- Removable lid over the motor leads on the side of a round robot joint.
- Seat: a flat 21 wide, 56.5 from the joint's axis, running from z 3.7 (front cover's rim) to z 37.7 (robot frame's face).
- Nothing may stand more than 1 mm outside the 120 mm barrel, or past z 37.7.
- Beneath it lie three leads 1.8 thick and two of 0.6, side by side within 10 mm. They come out of the wall near z 5 and go back in near z 34.
- M2 threads behind the seat: 8 either side of the middle, at z 6.1 and 35.3. Cap heads are 3.8 across and 2 high.
- No load beyond knocks; dry air.
- Comes off whenever the leads are changed. 1,500 a year.

The lid has only 3.5 mm between its seat and the barrel's outline, and the leads need 1.8 of that.

I mill it from 6061-T6 flat bar, underside first, then ball-mill the crown to the 60 mm radius so it lies flush. Black anodising finishes it. It is 20.9 wide and starts at z 3.8, which leaves 0.1 of play in the seat.

The channel is 10.6 wide and 2 deep, so the leads aren't pinched and the roof keeps 1.5 at the middle. It runs from z 4.9 to 35.3, which covers the leads' way out and in.

The screw heads sit on floors 57.3 from the axis. Their tops reach 59.3, so their outer corners stand 0.1 outside the barrel, within the 1 mm allowed. Only 0.8 of metal lies under each head, enough for a lid that carries nothing.

CAD program (CadQuery, mm):

```python
"""Side strip. Built on +x, flush with the barrel."""

from math import sqrt
import cadquery as cq

BODY_D, BODY_L = 120, 37.7
Z_SEAM = 3.7
EDGE = 0.3
CLEARANCE_HOLE = {2: 2.2, 2.5: 2.7, 4: 4.3}
STRIP_W = 21
STRIP_SEAT = 56.5
STRIP_PLAY = 0.1
STRIP_THREAD, STRIP_SCREW_L, STRIP_SCREW_V, STRIP_SCREW_INSET = 2, 6, 8, 2.4
STRIP_HEAD_D, STRIP_HEAD_SEAT = 4, 57.3
CHANNEL_W = 10.6
CHANNEL_TOP = 58.5
CHANNEL_INSET = 1.2
CHANNEL_FILLET = 2.1

STRIP_SCREWS = [(side * STRIP_SCREW_V, z) for z in (Z_SEAM + STRIP_SCREW_INSET, BODY_L - STRIP_SCREW_INSET) for side in (-1, 1)]


def strip_channel():
    z0, z1 = Z_SEAM + CHANNEL_INSET, BODY_L - 2 * CHANNEL_INSET
    return (
        cq.Workplane("YZ", origin=(STRIP_SEAT, 0, (z0 + z1) / 2))
        .rect(CHANNEL_W, z1 - z0)
        .extrude(CHANNEL_TOP - STRIP_SEAT)
        .edges("|X")
        .fillet(CHANNEL_FILLET)
    )


half_w = (STRIP_W - STRIP_PLAY) / 2
x_side = sqrt((BODY_D / 2) ** 2 - half_w**2)

strip = (
    cq.Workplane("XY", origin=(0, 0, Z_SEAM + STRIP_PLAY))
    .moveTo(STRIP_SEAT, -half_w)
    .lineTo(x_side, -half_w)
    .threePointArc((BODY_D / 2, 0), (x_side, half_w))
    .lineTo(STRIP_SEAT, half_w)
    .close()
    .extrude(BODY_L - Z_SEAM - STRIP_PLAY)
    .faces(">Z")
    .edges("%CIRCLE")
    .chamfer(EDGE)
)
strip = strip.cut(strip_channel())

screws = cq.Workplane("YZ", origin=(STRIP_HEAD_SEAT, 0, 0)).pushPoints(STRIP_SCREWS)
heads = screws.circle(STRIP_HEAD_D / 2).extrude(STRIP_SCREW_L, combine=False)
shanks = (
    cq.Workplane("YZ", origin=(STRIP_HEAD_SEAT, 0, 0))
    .pushPoints(STRIP_SCREWS)
    .circle(CLEARANCE_HOLE[STRIP_THREAD] / 2)
    .extrude(-STRIP_SCREW_L)
)

result = strip.cut(heads).cut(shanks)
```
